A curtain robot hangs under its rod from two arms; this is the right one. Datum: x outward from the robot's middle, y back from the rod's axis, z up from the case's underside.

- It slides 6 up in a guide at x 24.2 to 26.55, y −0.2 to 9.2, z 48 to 97.5. It rests on a ledge at z 97.5; stop ribs outside x 26.55, at the guide's edges, have their undersides at z 59. Above the ledge, the case's flank is at x 22.7.
- A spring 5 across, at x 26.85, y 4.5, hooks on at z 78 and pulls down with up to 19 N.
- A carriage slides on from above, through a 6.9 × 4.7 hole centred at x 24.85, y 21, with a 4.8 wide slot in front to y 17.6. It must click down in 2 mm steps over 40, until its underside is at z 126.2, and not rise until its pawls, in front, are withdrawn.
- Rods up to 35 across, held between the robot's tyre, whose top is at z 112.8, and the carriage's rollers.
- 50 N upward, acting at y 0.
- Damp air; 50,000 a year.

The load acts 21 mm in front of the strap: 50 N × 21 mm = 1,050 N mm. A strap of 6.5 × 4.4 mm, less its groove, has a modulus of about 20 mm³, so it bends with some 51 MPa. That calls for glass-filled nylon, which keeps about twice that strength when damp.

The strap has 24 teeth at a pitch of 2, flat below and slanted above, so pawls slip down but can't rise. Their roots have a radius of 0.25, as the front is the side in tension. A 3 mm deep groove in the outer flank thins the section near its neutral axis, where it costs little strength.

A gusset leads from the strap forward to the stem. The stem is a fork with a 5.4 mm gap, in which the spring lies. Feet on both prongs meet the stop ribs after 6 mm. A lug behind the strap ends the carriage's way down.

The part in FreeCAD (millimetres):

```python
"""Right arm. A sprung stem, a step to the back, a gusset, and the toothed strap. Once tyre and rollers touch the rod, a thumb under the heel and a finger
on top of the carriage pinch each strap four clicks further; that lifts the arm 3 to 5 mm off its stop, so the spring still presses once the strap has settled."""

import math
import FreeCAD as App
import Part
from FreeCAD import Vector

DRAFT = 0.6
CREASE = 0.005  # radius at the root of a sharp inner corner, which the draft opens into a cone
FAR = 36  # well outside the part; what runs out to here is trimmed
SEAM = 22.7
RIM = SEAM + 0.1
PLATE_IN = RIM + 1.4
LEDGE_Z = 97.5
ARM_SPRING = dict(wire=0.75, outer=5, active_coils=42, free_length=37, fitted_length=52.5)  # pulls; lengths between its two pegs
ARM_SPRING_Z = 25.5
PEG_D = 2.4
ARM_SPRING_TOP = ARM_SPRING_Z + ARM_SPRING["fitted_length"]
STEM_X, STEM_W, STEM_RAIL, FOOT_X, FOOT_Z = (PLATE_IN + 0.1, PLATE_IN + 2.1), 9, 1.8, 28.7, (50, 53)
STEP_IN, STEP_TOP, STEP_R = 23, 105, 0.9
GUSSET_FOOT, GUSSET_TOP, GUSSET_R = 12.2, 119, 4  # y at the step, z at the strap, and the blend at the foot
PANEL_DEPTH = 1  # of the gusset's sunk flank
BEAD_D, BEAD_START, NUB = 2.2, (27.9, 8, 98.7), (28.8, 23.5, 100.6)  # the round bead under the gusset: its crest's x, and its middle's y and z at both ends
LUG_BACK, LUG_H = 25, 2.5
STRAP_X, STRAP_Y, STRAP_TIP = (21.6, 28.1), (18.8, 23.2), 179.3
STRAP_MID = sum(STRAP_X) / 2
GROOVE_DEPTH, FLANGE_T, LEAD_IN = 3, 1.4, 0.4
TEETH, TOOTH_PITCH, TOOTH_W, TOOTH_DEPTH, TOP_TOOTH, ROOT_R = 24, 2, 4.3, 1, 176.4, 0.25
UNDER_DECK = 126.2


def rect(u, v, *radius):
    return [(u[0], v[0], *radius), (u[1], v[0], *radius), (u[1], v[1], *radius), (u[0], v[1], *radius)]


def outline(corners, x, inset=0):
    """A polygon in y and z, drawn in by the inset; a corner's third number is its radius."""
    if sum(a[0] * b[1] - a[1] * b[0] for a, b in zip(corners, corners[1:] + corners[:1])) < 0:
        corners = corners[::-1]
    points = [Vector(x, c[0], c[1]) for c in corners]
    bends = []
    for i, (u, v, *radius) in enumerate(corners):
        along = (points[i] - points[i - 1]).normalize()
        ahead = (points[(i + 1) % len(points)] - points[i]).normalize()
        turn = math.atan2(along.cross(ahead).x, along.dot(ahead))
        inward = ahead - along
        corner = points[i] + inward * (inset / math.sin(turn))
        if turn > 0:
            r = radius[0] - inset if radius else 0
        else:
            r = (radius[0] if radius else CREASE) + inset
        inward.normalize()
        reach = r * math.tan(abs(turn) / 2)
        middle = corner + inward * (r / math.cos(turn / 2) - r)
        bends.append((r, corner - along * reach, middle, corner + ahead * reach))
    edges = []
    for i, (r, start, middle, end) in enumerate(bends):
        edges.append(Part.LineSegment(bends[i - 1][3], start).toShape())
        if r:
            edges.append(Part.Arc(start, middle, end).toShape())
    return Part.Wire(edges)


def about(middle, size):
    return middle - size / 2, middle + size / 2


def narrowing(length, draft=DRAFT):
    return length * math.tan(math.radians(draft))


def prism(root, tip, corners, draft=DRAFT, true_at="tip"):
    """The outline, extruded along x from root to tip. It narrows toward the tip, and has its size at the end named."""
    if not draft:
        return Part.Face(outline(corners, root)).extrude(Vector(tip - root, 0, 0))
    lean = narrowing(abs(tip - root), draft)
    at_root, at_tip = (-lean, 0) if true_at == "tip" else (0, lean)
    return Part.makeLoft([outline(corners, root, at_root), outline(corners, tip, at_tip)], True, True)


ARM_PARTING = STEM_X[0]


def strap_tip():
    (front, back), top = STRAP_Y, STRAP_TIP
    return [(back, top - LEAD_IN), (back - LEAD_IN, top), (front + LEAD_IN, top), (front, top - LEAD_IN)]


def gusset_front(z):
    return GUSSET_FOOT + (STRAP_Y[0] - GUSSET_FOOT) * (z - STEP_TOP) / (GUSSET_TOP - STEP_TOP)


def bead_section(x, r):
    start, end = Vector(x, *BEAD_START[1:]), Vector(x, *NUB[1:])
    along = (end - start).normalize() * r
    across = Vector(1, 0, 0).cross(along)
    return Part.Wire([
        Part.LineSegment(start - across, end - across).toShape(),
        Part.Arc(end - across, end + along, end + across).toShape(),
        Part.LineSegment(end + across, start + across).toShape(),
        Part.Arc(start + across, start - along, start - across).toShape(),
    ])


def heel_bead():
    """The gusset's lower flange. It grows out of the step as a round bead, and ends in a ball behind the strap."""
    (x0, y0, z0), (x1, y1, z1) = BEAD_START, NUB
    halves = []
    for end in (FAR, STEP_IN + 0.05):
        tip_r = BEAD_D / 2 - narrowing(abs(end - ARM_PARTING))
        halves.append(Part.makeLoft([bead_section(ARM_PARTING, BEAD_D / 2), bead_section(end, tip_r)], True, True))
    slope, low = (x1 - x0) / (y1 - y0), z0 - BEAD_D
    near, far = x0 - slope * y0, x0 + slope * (FAR - y0)
    beyond = Part.Face(Part.makePolygon([Vector(near, 0, low), Vector(FAR + 1, 0, low), Vector(FAR + 1, FAR, low),
                                         Vector(far, FAR, low), Vector(near, 0, low)]))
    bead = halves[0].fuse(halves[1]).cut(beyond.extrude(Vector(0, 0, z1 - z0 + 2 * BEAD_D)))
    crest = max(bead.Faces, key=lambda f: f.CenterOfMass.x)
    return bead.makeFillet(BEAD_D / 2 - 0.1, crest.Edges)


front, back = STRAP_Y
fore, aft = front + FLANGE_T, back - FLANGE_T
sole, knee, heel, strap_foot = LEDGE_Z + 0.05, STEM_W + 0.3, NUB[2], GUSSET_TOP - 5

profile = [(0, sole), (knee, sole), (knee, BEAD_START[2]), (back, heel), (back, GUSSET_TOP), (front, GUSSET_TOP),
           (GUSSET_FOOT, STEP_TOP, GUSSET_R), (0, STEP_TOP, STEP_R + 0.2)]
outer, inner = [prism(ARM_PARTING, end, profile, true_at="root") for end in (STRAP_X[1], STEP_IN)]
arm = outer.fuse(inner).removeSplitter()
rim = [e for e in arm.Edges if e.BoundBox.XMin > STRAP_X[1] - 0.01]
arm = arm.makeFillet(STEP_R, [min(rim, key=lambda e: e.CenterOfMass.y)])  # runs on over the step and up the gusset

strap = [(back, strap_foot), *strap_tip(), (front, strap_foot)]
for end in STRAP_X:
    arm = arm.fuse(prism(ARM_PARTING, end, strap, true_at="root")).removeSplitter()

# The lug on which the carriage ends its way down
lug = rect((back - 1, LUG_BACK), (UNDER_DECK - LUG_H, UNDER_DECK - 0.02))
for end in (STRAP_X[1] - 0.6, STEP_IN + 0.1):
    arm = arm.fuse(prism(ARM_PARTING, end, lug, true_at="root")).removeSplitter()

# Ratchet teeth: flat below, slanted above, rounded at the root
root, flats = front - 0.02, [TOP_TOOTH - k * TOOTH_PITCH for k in reversed(range(TEETH))]
teeth = [corner for z in flats for corner in ((root, z, ROOT_R), (front - TOOTH_DEPTH, z), (front - TOOTH_DEPTH, z + 0.4), (root, z + 1.6, ROOT_R))]
low, high = flats[0] - 0.4, flats[-1] + TOOTH_PITCH
rack = [(front + 0.3, low), (root, low), *teeth, (root, high), (front + 0.3, high)]
arm = arm.fuse(prism(*about(STRAP_MID, TOOTH_W), rack, 0)).removeSplitter()

# The groove in the outer flank runs out into a sunk panel between the gusset's ribs; the gusset is cored from the inside
rib, core_top = FLANGE_T + 0.2, strap_foot - 1.5
groove_foot, panel_top = GUSSET_TOP - 0.3, STEP_TOP - FLANGE_T


def panel_front(z):
    return GUSSET_FOOT + 1 + (fore - GUSSET_FOOT - 1) * (z - panel_top) / (groove_foot - panel_top)


slit_foot = core_top + 1.8
overlap = slit_foot + 1.7  # the panel ends inside the deeper slit
panel = [(knee + 0.1, sole - 1), (aft, sole - 1), (aft, overlap), (panel_front(overlap), overlap),
         (GUSSET_FOOT + 1, panel_top, GUSSET_R + FLANGE_T), (knee + 0.1, panel_top)]
arm = arm.cut(prism(STRAP_X[1], STRAP_X[1] - PANEL_DEPTH, panel, true_at="root")).removeSplitter()
slit = [(aft, slit_foot), (aft, STRAP_TIP + 1), (fore, STRAP_TIP + 1), (fore, groove_foot), (panel_front(slit_foot), slit_foot)]
arm = arm.cut(prism(STRAP_X[1], STRAP_X[1] - GROOVE_DEPTH, slit, true_at="root")).removeSplitter()
core = [(knee + 1, BEAD_START[2] + 1.8), (aft, heel + 1.4), (aft, core_top), (gusset_front(core_top) + rib, core_top),
        (GUSSET_FOOT + 1, STEP_TOP - FLANGE_T), (knee + 1, STEP_TOP - FLANGE_T)]
arm = arm.cut(prism(STEP_IN, STRAP_X[1] - PANEL_DEPTH - 1.8, core, true_at="root")).removeSplitter()
arm = arm.fuse(heel_bead()).removeSplitter()

# Stem: a fork round the spring, with a foot on each prong and the spring's peg above
arm = arm.fuse(prism(*STEM_X, rect((0.05, STEM_W - 0.05), (FOOT_Z[0], LEDGE_Z + 0.5)))).removeSplitter()
arm = arm.cut(prism(STEM_X[0], STEM_X[1] + 1, rect((STEM_RAIL, STEM_W - STEM_RAIL), (FOOT_Z[0] - 1, ARM_SPRING_TOP)), 0))
for y in ((0.1, STEM_RAIL - 0.05), (STEM_W - STEM_RAIL + 0.05, STEM_W - 0.1)):
    arm = arm.fuse(prism(STEM_X[0], FOOT_X, rect(y, (FOOT_Z[0] + 0.1, FOOT_Z[1])), true_at="root")).removeSplitter()
peg_length = FOOT_X + 0.2 - STEM_X[0]
peg = Part.makeCone(PEG_D / 2, PEG_D / 2 - narrowing(peg_length), peg_length,
                    Vector(STEM_X[0], STEM_W / 2, ARM_SPRING_TOP + PEG_D / 2 + 0.03), Vector(1, 0, 0))
arm = arm.fuse(peg).removeSplitter()
arm = arm.cut(prism(STEP_IN, STRAP_X[1] - 1.6, rect((1.6, STEM_W - 1.4), (LEDGE_Z + 2, STEP_TOP - 1.6), 0.8))).removeSplitter()

result = arm
Part.show(result)
```
